One of two like windings in a reversible two-pole motor, this part goes into the stator first and carries up to 1 A at 230 V, 50 Hz, either straight from the mains or through a capacitor; 8,000 are needed a year. The core is 70 mm long and has 24 slots at 15°, from 23.4 to 33.3 mm from the axis, of which the second winding needs half, a quarter turn away. That winding is inserted from the bore afterwards, stands straight out of its slots for 2.5 mm and keeps its end turns within a radius of 30.5 mm, behind 0.5 mm of insulating paper; the earthed shell has a radius of 41.8 mm, and the end shields' spigots begin 20.2 mm beyond the core.

Either winding may be the one fed directly, so both get the same share of the core: twelve slots each. This one is wound in copper, inserted, and bonded by the stator's varnish.

It fills two belts of six neighbouring slots, opposite each other, which gives two poles. Each belt covers 90° and leaves the 90° beside it for the second winding.

Wires that filled the slots right to the iron, which is earthed through the shell, would leave 0 mm for insulation; their enamel alone is not enough at 230 V. So the wires' room keeps 0.25 mm from the slot's walls, for a liner of insulating sheet that stands out 2.5 mm at both ends of the core. At the slot's mouth it keeps 0.5 mm, because a strip of the same sheet closes the mouth and overlaps the liner's edges. Both are fitted with this winding, the liner before the wires and the strip after them. That leaves 41 of each slot's 49 mm² for the wires.

Because it goes in first, its end turns lie outside, between radii of 31 and 39 mm. The bore side stays open for the second winding, and the 0.5 mm paper fits between the two. To the earthed shell there remain 2.8 mm.

The ring of end turns starts 3 mm from the core's face, so it passes over the other winding's wires, which stand out 2.5 mm. It ends at 18 mm, 2.2 mm short of the shields' spigots. Its outer edges are rounded by 2 mm.

CAD program (CadQuery, mm):

```python
"""Outer winding."""

import math
import cadquery as cq

CORE_L = 70
SLOTS = 24
TOOTH_W = 2.4
SLOT_R0 = 23.4
SLOT_R1 = 33.3
LINER_T = 0.25  # insulating sheet between the wires and the earthed core
END_TURN_L = 18
PHASE_R = 30.5
PHASE_PAPER_T = 0.5


def slope(degrees):
    return math.tan(math.radians(degrees))


def wire_room(z, height):
    """The wires' room in one slot between two parallel teeth, inside its liner."""
    mouth, floor = SLOT_R0 + 2 * LINER_T, SLOT_R1 - LINER_T  # the strip across the mouth overlaps the liner
    inner, outer = [r * slope(180 / SLOTS) - TOOTH_W / 2 - LINER_T for r in (mouth, floor)]
    sketch = (
        cq.Sketch()
        .polygon([(mouth, -inner), (floor, -outer), (floor, outer), (mouth, inner), (mouth, -inner)])
        .vertices(">X")
        .fillet(1.5 - LINER_T)
    )
    return cq.Workplane("XY", origin=(0, 0, z)).placeSketch(sketch).extrude(height)


first = 0
inner = PHASE_R + PHASE_PAPER_T
outer = 39

# drawn as the solid that its wires and their air fill
turns = (
    cq.Workplane("XY", origin=(0, 0, CORE_L + 3))
    .circle(outer)
    .circle(inner)
    .extrude(END_TURN_L - 3)
    .faces(">Z")
    .edges()
    .fillet(2)
)
bore = cq.Workplane("XY", origin=(0, 0, -END_TURN_L)).circle(inner).extrude(CORE_L + 2 * END_TURN_L)
bend = wire_room(-3, CORE_L + 6).cut(bore)
slot = wire_room(-2.5, CORE_L + 5).union(bend)

phase = turns.union(turns.mirror("XY", (0, 0, CORE_L / 2)))
for belt in (0, 180):
    for i in range(SLOTS // 4):
        phase = phase.union(slot.rotate((0, 0, 0), (0, 0, 1), 360 * (first + i) / SLOTS + belt))

result = phase
```
